- The filling mouth of a 10 litre spray tank on a drone.
- Datum: the tank's flat top, outside. The tank is HDPE with a 2.5 mm wall and has a round hole of 88 mm.
- People pour from cans, so the clear opening must be 75 mm or more.
- Screw cap: bore 90.4 mm, with a right-hand trapezoidal groove of 4 mm pitch, 93.8 mm across at its bottom and 1.6 mm wide there. Shut, its rim stands 4.1 mm above the tank.
- The cap's flat gasket, 90.5 mm outside and 80 mm inside, must be squeezed by 0.4 mm at height 20.
- A rubber tether ring, 1.5 mm thick, lies round the foot, under the cap.
- Hand tightening to about 2 N m. No leaks, in pesticide and fertiliser.
- 3,000 a year.

A leak-free joint to an HDPE tank is a weld, so the neck is moulded in HDPE too.

A spigot 88 mm across and 2.5 mm long centres it in the hole and ends level with the wall's inside. A flange 100 mm across lies on the tank's top for the weld. It is only 1.5 mm thick, so the tether ring fits between it and the cap, with 1.1 mm to spare.

The neck is 90 mm outside with a 3 mm wall. That leaves an opening of 83.5 mm at its narrowest, and a rim that lies fully under the gasket. It ends at height 20, as the squeeze asks.

Two turns of a trapezoidal ridge, 1.7 mm high, reach 1.5 mm into the cap's groove. Their loaded flank is set against the cap's, so the gasket is squeezed when the cap comes to its place. The blunt ridge stands knocks from cans better than a sharp thread.

The part in CadQuery (millimetres):

```python
"""Filler neck."""

from math import radians, tan
import cadquery as cq

FINE_DRAFT = 0.6
THREAD_FLANK = 15
THREAD_PLAY = 0.2
TANK_WALL = 2.5
NECK_D, NECK_H, NECK_WALL, NECK_FLANGE = 90, 20, 3, 1.5
NECK_PITCH = 4
RIDGE = 1.7
RIDGE_TIP = 1.3
CAP_GROOVE_W = 1.6
CAP_WALL = 2.5
CAP_H = 20
GASKET_T = 2
GASKET_SQUEEZE = 0.4


def slope(angle):
    return tan(radians(angle))


def helix_turns(body, root, crest, wide, narrow, pitch, z, turns):
    """Right-hand turns of a trapezoid from radius root to radius crest, about the z axis; the first starts at height z on the x axis."""
    path = cq.Wire.makeHelix(pitch, pitch, root)
    first = (
        cq.Workplane("XZ")
        .polyline([(root, -wide / 2), (root, wide / 2), (crest, narrow / 2), (crest, -narrow / 2)])
        .close()
        .sweep(path, isFrenet=True)
    )
    for n in range(turns):
        body = body.union(first.translate((0, 0, z + n * pitch)))
    return body


def thread_width(r, crest, tip):
    return tip + 2 * abs(r - crest) * slope(THREAD_FLANK)


CAP_TOP = CAP_H - CAP_WALL
SEAL_SEAT = GASKET_T - GASKET_SQUEEZE
CAP_GROOVE_Z = NECK_PITCH / 2


def cap_rim(length):
    """Where a shut cap's rim stands on a neck of this length."""
    return length + SEAL_SEAT - CAP_TOP


d = NECK_D
length = NECK_H

r, root, crest = d / 2, d / 2 - 0.3, d / 2 + RIDGE
slack = (thread_width(crest, crest + THREAD_PLAY, CAP_GROOVE_W) - RIDGE_TIP) / 2 - 0.02
part = (
    cq.Workplane("XZ")
    .polyline([
        (r - NECK_WALL - (length + TANK_WALL) * slope(FINE_DRAFT), -TANK_WALL),
        (r - 1, -TANK_WALL),
        (r - 1, 0),
        (r + 5, 0),
        (r + 5, NECK_FLANGE - 0.2),
        (r, NECK_FLANGE),
        (r, length - 0.4),
        (r - 0.4, length),
        (r - NECK_WALL, length),
    ])
    .close()
    .revolve(360, (0, 0, 0), (0, 1, 0))
)
part = helix_turns(part, root, crest, thread_width(root, crest, RIDGE_TIP), RIDGE_TIP, NECK_PITCH, cap_rim(length) + CAP_GROOVE_Z - slack, 2)

result = part
```
